This part joins a landing leg to a drone's arm. Datum: the point where their axes cross.

- The arm is a level 20 mm tube with a 1 mm wall. Two level 4 mm holes cross it, 9 mm either side of the datum, for pins 30 mm long.
- The leg is a 10 mm tube. It leans 13° outboard, in a plane rolled 15° forward about the arm. Its top end lies 14 mm from the datum, its sole 239 mm.

A hard landing pushes up on the foot with 350 N and drags it sideways. I estimate that this twists the part round the arm with 36 N m; it also bends the leg. A soldier must be able to change the leg with hand tools, and see that the new one is fully home. The motor mount begins 51 mm outboard, and blades pass at least 45 mm above the arm's axis. 3,000 a year, −20 to 40 °C.

Two slanted bores in one light piece would need awkward set-ups to mill. Glass-filled nylon moulds the shape, and only the leg's socket and the pin holes are drilled afterwards.

A 26 mm sleeve, 37 mm long, grips the arm. It is slit, and two M3 bolts draw it shut. Friction alone isn't trusted with the twist, so the pins carry it. Pads widen the sleeve to the pins' full 30 mm. Each pin end then bears on 5 mm of nylon, at about 720 N / 20 mm² = 36 MPa.

Below hangs a 15 mm gusset with a 27 mm deep socket. The socket holds the leg at its mouth and again in a closed ring 4.2 mm high near the leg's top. A window between them saves material, and a small hole above the ring shows the leg's end. One more M3 bolt pinches the leg across its own slit.

The model, in build123d:

```python
"""Front leg clamp, for the right arm. The origin is the datum; x points outboard along the arm, and y forward.
The part is drawn before its 15° roll, with the leg in the XZ plane, so the level pins slant here."""

from math import cos, radians, sin, tan
from build123d import *

M3_CLEAR = 3.4
PLAY = 0.4  # of moulded holes and pockets
DRAFT = 1
SEAT_DRAFT = 0.5
SHUT_DRAFT = 3
TUBE_D = 20
LEG_D = 10
LEG_TOP = 14
FRONT_RAKE = 13
FRONT_ROLL = 15
SLEEVE_D, SLEEVE_L, GUSSET_L, GUSSET_T, GUSSET_R, CLAMP_PLAY, CLAMP_LEAD = 26, 37, 36, 15, 1.5, 0.1, 0.6
SOCKET_END, SOCKET_SIDES, SOCKET_KNEE = 41, (-12, 8), 24  # along and across the leg
SLEEVE_SLIT, SLIT_AT, FLAP_OUT, FLAP_DOWN, LEG_SLIT, LEG_SLIT_L, SOCKET_CORE_D = 1.8, 8, 13.5, 20, 1.4, 20, 9.4
GUSSET_POCKETS, POCKET_DEEP = ((-10.6, -25, 7.6, 6),), 4.2  # in both faces: across and along the leg, width, length
GUSSET_CORES, CORE_DEEP = ((0, -24, 9.2, 8.6), (0, -14, 5, 3), (-9.2, -15.3, 4.6, 7.6), (-12.6, -18.3, 8, 3.4)), 11.7  # from the nuts' side; a closed ring between the first two holds the leg's top, and the second shows that it is home
SLEEVE_BOLTS, PINCH_BOLT = ((-13, -15), (13, -15)), (-8.3, -33.5)  # the pinch bolt is measured from the leg
LEG_PIN_D, LEG_PIN_L, LEG_PINS, LEG_PIN_PAD, PAD_H = 4, 30, (-9, 9), 8, 4  # two level pins through sleeve and arm set the leg's roll
HEAD_SINK, NUT_SINK, NUT_POCKET, WASHER_M3 = 2, 3, 5.8, (3.2, 7, 0.5)
UP = (Align.CENTER, Align.CENTER, Align.MIN)


def polar(length, angle):
    return length * cos(radians(angle)), length * sin(radians(angle))


def outline(points, plane=Plane.XZ, radius=0):
    """A closed sketch through points; for the arm's bore they are (place along the arm, radius)."""
    with BuildSketch(plane) as sketch:
        with BuildLine():
            Polyline(*points, close=True)
        make_face()
        if radius:
            fillet(sketch.vertices(), radius)
    return sketch.sketch


def lean(length, angle=DRAFT):
    return length * tan(radians(angle))


def both_sides(half):
    """An outline that is alike left and right, from the points of one side."""
    return [*half, *((-u, v) for u, v in reversed(half))]


def drafted(plan, depth, plane=Plane.XY, angle=DRAFT):
    """A prism that stands on a plane and narrows away from it, as a mould needs."""
    with BuildPart() as prism:
        with BuildSketch():
            add(plan)
        extrude(amount=depth, dir=(0, 0, 1))
        draft(prism.faces().sort_by(Axis.Z)[1:-1], Plane.XY, angle)
    return plane * prism.part


def rounded(wide, long, radius, at=(0, 0)):
    with BuildSketch() as plan, Locations(at):
        RectangleRounded(wide, long, radius)
    return plan.sketch


def on_leg(rake, across, down):
    """A point (x, z) of the leg clamp, from its place across and along the leg."""
    (ax, az), (bx, bz) = polar(across, rake), polar(down, rake + 90)
    return ax + bx, az + bz


def leg_bolts(rake):
    return [*SLEEVE_BOLTS, on_leg(rake, *PINCH_BOLT)]


def sleeve_way():
    """The arm's bore with the sleeve's slit; both widen from the middle."""
    half, bore, slit = SLEEVE_L / 2, (TUBE_D + CLAMP_PLAY) / 2, SLEEVE_SLIT / 2
    mouth, gape = bore + lean(half, SEAT_DRAFT), slit + lean(SLEEVE_L, SEAT_DRAFT)
    with BuildPart() as way:
        revolve(outline([(0, bore), *both_sides([(half - CLAMP_LEAD, mouth), (half, mouth + CLAMP_LEAD), (half, 0)])]), Axis.X)
        with BuildSketch(), Locations((0, -SLIT_AT)):
            Polygon((0, -slit), (SLEEVE_L, -gape), (SLEEVE_L, gape), (0, slit), (-SLEEVE_L, gape), (-SLEEVE_L, -gape), align=None)
        extrude(amount=-FLAP_DOWN)
    return way.part


def socket_core(rake):
    """The leg's slit, and a cone within its slanted socket that draws straight down; the socket is drilled out from it."""
    _, window_at, _, window_l = GUSSET_CORES[0]
    r, spread, slit, long = SOCKET_CORE_D / 2, rake / 2 + DRAFT, LEG_SLIT / 2, SOCKET_END + window_at - window_l / 2 + 1
    with BuildPart() as core:
        with Locations(Pos(0, 0, -SOCKET_END) * Rot(0, rake / 2, 0) * Pos(0, 0, -1)):
            Cone(r + lean(1, spread), r - lean(long, spread), long + 1, align=UP)
        extrude(outline(both_sides([(slit + lean(LEG_SLIT_L), -SOCKET_END), (slit, LEG_SLIT_L - SOCKET_END)]), Plane.YZ.offset(1)), GUSSET_L / 2 + 3, dir=(-1, 0, 0))
    return Rot(0, -rake, 0) * core.part


def gusset_pockets(rake, pockets, deep, side=1):
    """From the nuts' side (1) or the heads' (-1)."""
    with BuildPart() as cores:
        for across, along, wide, long in pockets:
            add(drafted(rounded(wide, long, 1.2, (side * across, along)), deep, (Plane.XZ if side > 0 else across_pack(0)).offset(-GUSSET_T / 2)), rotation=(0, -rake, 0))
    return cores.part


def sleeve_bolt_pins():
    """The sleeve bolts' holes in the gusset, which widen toward the nuts."""
    long = GUSSET_T / 2 + SLIT_AT
    with BuildPart() as pins:
        with Locations(Plane.XZ.offset(-GUSSET_T / 2)), Locations(*SLEEVE_BOLTS):
            Cone(M3_CLEAR / 2 + lean(long), M3_CLEAR / 2, long, align=UP)
    return pins.part


def pin_plane(roll):
    return Plane.XZ.rotated((-roll, 0, 0))


def leg_clamp_moulding(rake, roll):
    """Two bolts draw the sleeve's flap shut beside the gusset, and one pinches the leg in its own slit."""
    half, side = GUSSET_L / 2, GUSSET_T / 2
    gusset = [(-half, 0), (-half, 3 - FLAP_DOWN), *(on_leg(rake, across, -SOCKET_END) for across in SOCKET_SIDES), on_leg(rake, SOCKET_SIDES[1], -SOCKET_KNEE), (half, 3 - FLAP_DOWN), (half, 0)]
    with BuildSketch() as flap:
        Rectangle(GUSSET_L, FLAP_DOWN, align=(Align.CENTER, Align.MAX))
        fillet(flap.vertices().group_by(Axis.Y)[0], 4)
    with BuildSketch() as pad:
        SlotCenterToCenter(LEG_PINS[1] - LEG_PINS[0], LEG_PIN_PAD + 2 * lean(PAD_H, roll + SHUT_DRAFT))
    with BuildPart() as clamp:
        add(drafted(outline(gusset, Plane.XY), side, Plane.XZ))
        mirror(about=Plane.XZ)
        fillet([e for e in clamp.edges() if abs(e.center().Y) > side - 0.1 and e.center().Z < -1], GUSSET_R)
        Cylinder(SLEEVE_D / 2, SLEEVE_L, rotation=(0, 90, 0))
        add(drafted(flap.sketch, FLAP_OUT - SLIT_AT, Plane.XZ.offset(SLIT_AT)))
        for level in (pin_plane(roll), pin_plane(roll + 180)):
            add(drafted(pad.sketch, PAD_H, level.offset(LEG_PIN_L / 2 - PAD_H), roll + SHUT_DRAFT))
        for way in (sleeve_way(), socket_core(rake), gusset_pockets(rake, GUSSET_CORES, CORE_DEEP), sleeve_bolt_pins()):
            add(way, mode=Mode.SUBTRACT)
        with Locations(Plane.XZ.offset(side)):
            with Locations(*SLEEVE_BOLTS):
                Hole(M3_CLEAR / 2)
            with Locations(on_leg(rake, *PINCH_BOLT)):
                CounterBoreHole(M3_CLEAR / 2, (WASHER_M3[1] + PLAY) / 2, HEAD_SINK)
        with BuildSketch(Plane.XZ.offset(-side)), Locations(*leg_bolts(rake)):
            RegularPolygon(NUT_POCKET / 2, 6, major_radius=False, rotation=30)
        extrude(amount=NUT_SINK, taper=DRAFT, mode=Mode.SUBTRACT)
        for face in (-1, 1):
            add(gusset_pockets(rake, GUSSET_POCKETS, POCKET_DEEP, face), mode=Mode.SUBTRACT)
    return clamp.part


def across_pack(y):
    """The plane at y that faces +y, the nuts' side; its x is the part's -x, and its y is the part's z."""
    return Plane((0, y, 0), x_dir=(-1, 0, 0), z_dir=(0, 1, 0))


rake = FRONT_RAKE
roll = FRONT_ROLL

bore = (LEG_D + CLAMP_PLAY) / 2
with BuildPart() as clamp:  # the pins carry the twist of a landing
    add(leg_clamp_moulding(rake, roll))
    with Locations(Rot(0, -rake, 0) * Pos(0, 0, -SOCKET_END) * Rot(180, 0, 0)):
        CounterSinkHole(bore, bore + CLAMP_LEAD, SOCKET_END - LEG_TOP, counter_sink_angle=90)
    with Locations(pin_plane(roll)), Locations(*[(x, 0) for x in LEG_PINS]):
        Cylinder(LEG_PIN_D / 2, 2 * LEG_PIN_L, mode=Mode.SUBTRACT)

result = clamp.part
```
